One wall of the passage through a robot's tower. It closes the open front of a column and holds the edges of the curved shell behind it.

In mm; x is the distance from the tower's axis, y runs to the right as seen from the axis, z up from the deck.
1. The column's front face is at x = 78.5, with M3 threads at y = -48 and z = 21.5, 147.5, 273.5, 399.5, 525.5 and 651.5.
2. The gripper passes at up to x = 71.4 and must not touch anything.
3. The shell's two edges have inside faces at y = -111.2 and y = 94.2. M4 screws pass through them at x = 86, at the same six heights, and need threads here.
4. Deck and bridge are 672 apart.
5. People wipe it with 70% alcohol; it bears only the shell's weight.
6. Yearly need: 200.

A wide, thin wall with two edges to screw into is a folded sheet: 1.5 mm 5052 aluminium, laser-cut, bent twice and powder-coated.

The sheet lies on the column's face, so the passage side comes to x = 77. With 1.65 mm screw heads that leaves 4 mm to the gripper.

Each side folds back into a 16.5 mm flange that lies inside the shell's edge. 1.5 mm of sheet is too thin for an M4 thread, so each flange has six 5.4 mm holes for clinch nuts. They stand 7.5 mm from the flange's free edge and clear of the bend, whose outside radius is 3 mm.

Six 3.4 mm holes in one line hold the wall to the column. The panel is 671 mm tall, 0.5 mm short at each end, so that it never props up the bridge. The bottom corners are notched by 1.5 mm.

CAD program (build123d, mm):

```python
"""Plain panel. It is drawn on the -x side of the tower's axis, and turned half round to its place, so x here is minus the brief's distance; y and z are the brief's."""

import math
from build123d import *

PASSAGE = 77
COLUMN_H = 672
SHEET = 1.5
COLUMN_Y = (-62, 41)
SHELL_AT = (-66, -8.5)
SHELL_R = 108
SHELL_ARC = 73.5
SHELL_FLAT = 2
SHELL_HALF = (SHELL_R - 2 * SHEET) * math.sin(math.radians(SHELL_ARC)) + SHELL_FLAT * math.cos(math.radians(SHELL_ARC)) + 2 * SHEET
EDGE_X = -86
EDGE_Z = [21.5 + 126 * k for k in range(6)]
FLANGE_X = -93.5
PANEL_Y = -48
FOOT_NOTCH = (13, 1.5)  # where shells and panels meet on the deck
CUT = Mode.SUBTRACT
DOWN = (Align.CENTER, Align.CENTER, Align.MAX)
WAYS = {"+X": (0, 90, 0), "-X": (0, -90, 0), "+Y": (-90, 0, 0), "-Y": (90, 0, 0), "+Z": (0, 0, 0), "-Z": (180, 0, 0)}


def facing(way, level, points):
    """Places on a face that looks that way; points give the other two coordinates."""
    k = "XYZ".index(way[1])
    return [Location((*p[:k], level, *p[k:]), WAYS[way]) for p in points]


def about(middle, size):
    return middle - size / 2, middle + size / 2


def span(xs, ys, r=0, mode=Mode.ADD):
    """A rectangle between limits, in the open sketch."""
    with Locations((sum(xs) / 2, sum(ys) / 2)):
        size = abs(xs[1] - xs[0]), abs(ys[1] - ys[0])
        RectangleRounded(*size, r, mode=mode) if r else Rectangle(*size, mode=mode)


def pad(xs, ys, zs, r=0, mode=Mode.ADD):
    """A rectangular boss or pocket between limits, in the open part."""
    with BuildSketch(Plane.XY.offset(zs[0])) as sketch:
        span(xs, ys, r)
    extrude(sketch.sketch, zs[1] - zs[0], mode=mode)


def holes(places, d, depth, bore=None, sink=0):
    """Holes into the face at places; bore: a counterbore's diameter and depth; sink: a countersink's diameter."""
    with Locations(*places):
        Cylinder(d / 2, depth, align=DOWN, mode=CUT)
        if bore:
            Cylinder(bore[0] / 2, bore[1], align=DOWN, mode=CUT)
        if sink:
            Cone(0, sink / 2, sink / 2, align=DOWN, mode=CUT)


PANEL_HOLES = [(PANEL_Y, z) for z in EDGE_Z]
EDGE_HOLES = [(EDGE_X, z) for z in EDGE_Z]
EDGES = (SHELL_AT[1] - SHELL_HALF + SHEET, SHELL_AT[1] + SHELL_HALF - SHEET)  # the panels' flanges lie inside the shell's
PLAIN_PANEL = [(FLANGE_X, EDGES[0]), (-PASSAGE, EDGES[0]), (-PASSAGE, EDGES[1]), (FLANGE_X, EDGES[1])]
points = PLAIN_PANEL
lip_holes = PANEL_HOLES
wall_holes = ()

with BuildPart() as sheet:
    with BuildSketch(Plane.XY.offset(0.5)):
        with BuildLine():
            FilletPolyline(*points, radius=2 * SHEET)
            offset(amount=SHEET, side=Side.LEFT)
        make_face()
    extrude(amount=COLUMN_H - 1)
    holes(facing("-Y", EDGES[0], EDGE_HOLES) + facing("+Y", EDGES[1], EDGE_HOLES), 5.4, SHEET)
    holes(facing("+X", -PASSAGE, lip_holes) + facing("-Y", COLUMN_Y[1], wall_holes), 3.4, SHEET)
    if wall_holes:
        holes(facing("+Y", EDGES[1], wall_holes), 5, SHEET)  # for the driver
    for y in EDGES:
        pad((FLANGE_X, -PASSAGE), about(y, 2 * FOOT_NOTCH[0]), (0, 0.5 + FOOT_NOTCH[1]), mode=CUT)

result = sheet.part
```
